In each pole of a hand-operated outdoor switch, a link between two crank pins 628 mm apart makes one post turn the other, and we need its middle piece, by which a fitter lines up the two contact arms without taking the link off. At each end it enters a fork's M16 nut, one of them left-hand, that lies 209 to 225 mm from the link's middle, with a 15 mm lock nut on the inner side. The pins lie 28 mm to opposite sides of the rod's axis, the cranks bear on them 7.8 mm above it, the handle can put 42.5 N·m / 0.076 m = 560 N through the link either way, and 900 are needed a year.

Adjustment in place calls for opposite threads. Turning the rod once moves both forks by the 2 mm pitch, so the link grows or shrinks by 4 mm, and it can be locked at any angle.

A Ø16 bright steel bar is already the right size for M16, so it is only sawn to 500 mm, threaded and cross-drilled, then zinc-coated against rain. Each thread is 80 mm long and runs about 25 mm past both the fork's nut and the lock nut, which leaves room to adjust either way.

The offset pins bend the rod. At the nut's inner face the force passes 18.7 mm beside the axis and 7.8 mm above it, 20.3 mm in all: 560 × 20.3 = 11.4 N·m, or about 47 N/mm² in the thread's root. Mild steel is enough.

At the middle the line of force crosses over the axis and the bending is least: only the 7.8 mm of height is left, 560 × 7.8 = 4.4 N·m. The Ø6 hole for a tommy bar goes there; even if it stands upright, the drilled section sees only about 30 N/mm².

The model, in FreeCAD:

```python
"""Link rod. M16 left hand at z = 0 and right hand at the other end: turning it in place brings the two arms into line."""

from math import cos, dist, radians, sin, sqrt

import FreeCAD as App
import Part
from FreeCAD import Vector

POST_X = 325
THREAD_EDGE = 1.5
LINK_CRANK, LEFT_CRANK_ANGLE, RIGHT_CRANK_ANGLE = 110, 30, -60  # angles when closed
FORK_OFFSET = 28
ROD_D = 16
ROD_TIP_AT = 64
TOMMY_D = 6  # hole for the bar that turns and holds a cross link's rod


def polar(r, angle, centre=(0, 0)):
    return (centre[0] + r * cos(radians(angle)), centre[1] + r * sin(radians(angle)))


LINK_L = dist(polar(LINK_CRANK, LEFT_CRANK_ANGLE, (-POST_X, 0)), polar(LINK_CRANK, RIGHT_CRANK_ANGLE, (POST_X, 0)))
LINK_HALF = sqrt((LINK_L / 2) ** 2 - FORK_OFFSET**2)
LINK_ROD_L = round(2 * (LINK_HALF - ROD_TIP_AT), -1)


def ends_of(cylinder):
    """The edges of the two end faces."""
    return [e for e in cylinder.Edges if isinstance(e.Curve, Part.Circle)]


rod = Part.makeCylinder(ROD_D / 2, LINK_ROD_L)
rod = rod.makeChamfer(THREAD_EDGE, ends_of(rod))
tommy_hole = Part.makeCylinder(TOMMY_D / 2, 2 * ROD_D, Vector(0, -ROD_D, LINK_ROD_L / 2), Vector(0, 1, 0))

result = rod.cut(tommy_hole)
Part.show(result)
```
